Two gear motors lie side by side in a crawler's hull and drive the rear axle through bevel gears. One piece must hold both and set the mesh without adjustment. The motors, with their pinions, are fitted to it on the bench.

Distances are from the rear axle's centreline and the hull's middle plane.

- Motor axes: 19.5 mm to each side, at axle height. Motor faces: 35 mm ahead of the axle.
- Motors: 36 mm diameter, 22 mm pilot, four M3 threads on 28 mm.
- Hull seat: 15 mm above the axle, facing down, with M4 threads 35.5 mm and 4 mm pins 24 mm to each side, all 31 mm ahead. The pins stand 3 mm out.
- Gear studs end 39.8 mm to each side.
- The belly plate lies 21 mm below the axle; 5 mm cables pass between.
- Each motor: 3.5 N m, 400 N at the pinion.
- 10 a year.

The mesh depends on the distance from motor face to axle, so the two hull pins set it. Each enters a slot in the top edge, open towards the axle. The bracket slides back until the pins meet the slots' ends, and the pinions arrive in mesh with it. For this each pinion must first be set on the bench with its back 6 mm from the motor's face, against a gauge, as the motor shafts have no shoulder.

One slot is 4.02 mm wide and places the bracket sideways; the other is 4.2 mm wide. With two slots of 4.02 mm the bracket goes on only if the 48 mm between the pins and between the slots agree within 0.02 mm, which ordinary milling does not ensure. With the wider slot they may differ by 0.1 mm. Its closed end is flat, because in a round end of that width a pin 0.1 mm off the middle stops 0.1 mm short, which turns the bracket and shifts the mesh. Both slots end 1.99 mm from the plate's motor side.

It is one 8 mm aluminium plate, 79 mm wide and 31 mm high, milled from stock. Both 22.1 mm motor seats are bored in one set-up, which keeps the axes parallel and 39 mm apart. The width leaves 0.3 mm to the gear studs on each side.

Two long holes run up through the plate's height for M4 screws into the hull. At 4.5 mm they leave the screws room, so that the pins alone decide the position. A shallow arch in the lower edge, 2 mm high, raises the 5 mm gap over the belly plate to 7 mm for the cables.

The model, in build123d:

```python
"""Motor bracket."""

import math
from collections import namedtuple
from functools import cache
from build123d import *

CLEARANCE = {2: 2.4, 2.5: 2.9, 3: 3.4, 4: 4.5}  # ISO 273 medium
SINK = 2.24  # ISO 10642 head, in screw diameters
SLIP = 0.02
SEAL_LEAD = (1.4, 1.2)  # 30 degree lead-in of a bore for an O-ring: how much wider its mouth is, and its length; not used on this part
Hole = namedtuple("Hole", "kind at way d depth blind pitch", defaults=(False, 0))
PLUS_X = (1, 0, 0)
PLUS_Z = (0, 0, 1)
MINUS_X = (-1, 0, 0)
SIDES = (-1, 1)


def polar(radius, angle):
    return radius * math.cos(math.radians(angle)), radius * math.sin(math.radians(angle))


WHEEL_D = 100
AXLE_Z = WHEEL_D / 2
MOTOR_Y = 19.5
MOTOR_PILOT = 22
MOTOR_PCD = 28
BRACKET_T, BRACKET_LOW, BRACKET_TOP, BRACKET_SIDE, BRACKET_SCREWS = 8, 34, 65, 39.5, (-35.5, 35.5)
BRACKET_PINS, BRACKET_PIN_D, BRACKET_PIN_OUT, LOOM_ARCH = (-24, 24), 4, 3, (10, 2)  # half width of the arch's round-cornered cutter, and the arch's height; at the plate's edge the arch is 8.7 to each side
WIDE_SLOT, WIDE_SLOT_CORNER = 4.2, 1.5  # the second pin's slot, with room for the pins' spacing; its end is flat between the corners, so that the pin stops at the same depth off the middle too


def outline(*corners):
    """A polygon; a third number rounds that corner."""
    with BuildSketch() as sketch:
        Polygon(*[c[:2] for c in corners], align=None)
        for corner in corners:
            if len(corner) > 2 and corner[2]:
                fillet(sketch.vertices().sort_by_distance((*corner[:2], 0))[0], corner[2])
    return sketch.sketch


def rect(x0, x1, y0, y1, radius=0):
    return outline((x0, y0, radius), (x1, y0, radius), (x1, y1, radius), (x0, y1, radius))


def slot(a, b, width):
    with BuildSketch() as sketch:
        SlotCenterPoint(((a[0] + b[0]) / 2, (a[1] + b[1]) / 2), b, width)
    return sketch.sketch


def along_z(sketch, z0, z1, mode=Mode.ADD):
    extrude(Pos(0, 0, z0) * sketch, amount=z1 - z0, dir=PLUS_Z, mode=mode)


def along_x(sketch, x0, x1, mode=Mode.ADD):
    """The sketch is drawn in y and z."""
    extrude(Plane.YZ.offset(x0) * sketch, amount=x1 - x0, dir=PLUS_X, mode=mode)


def pilot_depth(hole):
    """How deep the tapping drill goes, to its full diameter."""
    return hole.depth + 2 * hole.pitch


def hole_cutter(hole):
    r, deep = hole.d / 2, hole.depth
    corners = [(r, 0), (r, deep)]
    if hole.kind == "sink":
        r = CLEARANCE[hole.d] / 2
        corners = [(SINK * hole.d / 2, 0), (r, SINK * hole.d / 2 - r), (r, deep)]
    elif hole.kind in ("ream", "bore", "mouth"):
        corners = [(r + 0.3, 0), (r, 0.3), (r, deep)]
    elif hole.kind == "lead":
        corners = [(r + SEAL_LEAD[0] / 2, 0), (r, deep)]
    elif hole.kind == "tap" and hole.blind:
        r, deep = (hole.d - hole.pitch) / 2, pilot_depth(hole)
        corners += [(r, hole.depth), (r, deep)]
    point = deep + r * math.tan(math.radians(20)) * (hole.blind and hole.kind != "bore")
    face = Face(Wire.make_polygon([(x, 0, z) for x, z in [(0, 0), *corners, (0, point)]]))
    return Plane(hole.at, z_dir=hole.way) * Solid.revolve(face, 360, Axis.Z)


def drill(holes):
    add([hole_cutter(hole) for hole in holes], mode=Mode.SUBTRACT)


MOTOR_SCREWS = [polar(MOTOR_PCD / 2, a) for a in (45, 135, 225, 315)]
BRACKET_HOLES = [
    *[Hole("bore", (BRACKET_T, s * MOTOR_Y, AXLE_Z), MINUS_X, MOTOR_PILOT + 0.1, BRACKET_T) for s in SIDES],
    *[Hole("drill", (BRACKET_T, s * MOTOR_Y + y, AXLE_Z + z), MINUS_X, CLEARANCE[3], BRACKET_T) for s in SIDES for y, z in MOTOR_SCREWS],
    *[Hole("drill", (BRACKET_T / 2, y, BRACKET_LOW), PLUS_Z, CLEARANCE[4], BRACKET_TOP - BRACKET_LOW) for y in BRACKET_SCREWS],
]


@cache
def make_motor_bracket():
    """It slides towards the axle until two pins in the hull reach the ends of its slots, which sets the bevel mesh.
    x runs from the motors' faces towards the axle, which lies at 35; z runs up from the floor, with the axle at 50."""
    with BuildPart() as bracket:
        along_x(rect(-BRACKET_SIDE, BRACKET_SIDE, BRACKET_LOW, BRACKET_TOP), 0, BRACKET_T)
        along_x(rect(-LOOM_ARCH[0], LOOM_ARCH[0], BRACKET_LOW - 10, BRACKET_LOW + LOOM_ARCH[1], 5.5), 0, BRACKET_T, Mode.SUBTRACT)
        (y, wide_y), slot_end = BRACKET_PINS, (BRACKET_T - BRACKET_PIN_D - SLIP) / 2
        narrow = slot((BRACKET_T / 2, y), (2 * BRACKET_T, y), BRACKET_PIN_D + SLIP)
        wide = rect(slot_end, 2 * BRACKET_T, wide_y - WIDE_SLOT / 2, wide_y + WIDE_SLOT / 2, WIDE_SLOT_CORNER)
        for pin_slot in (narrow, wide):
            along_z(pin_slot, BRACKET_TOP - BRACKET_PIN_OUT - 0.2, BRACKET_TOP, Mode.SUBTRACT)
        drill(BRACKET_HOLES)
    return bracket.part


result = make_motor_bracket()
```
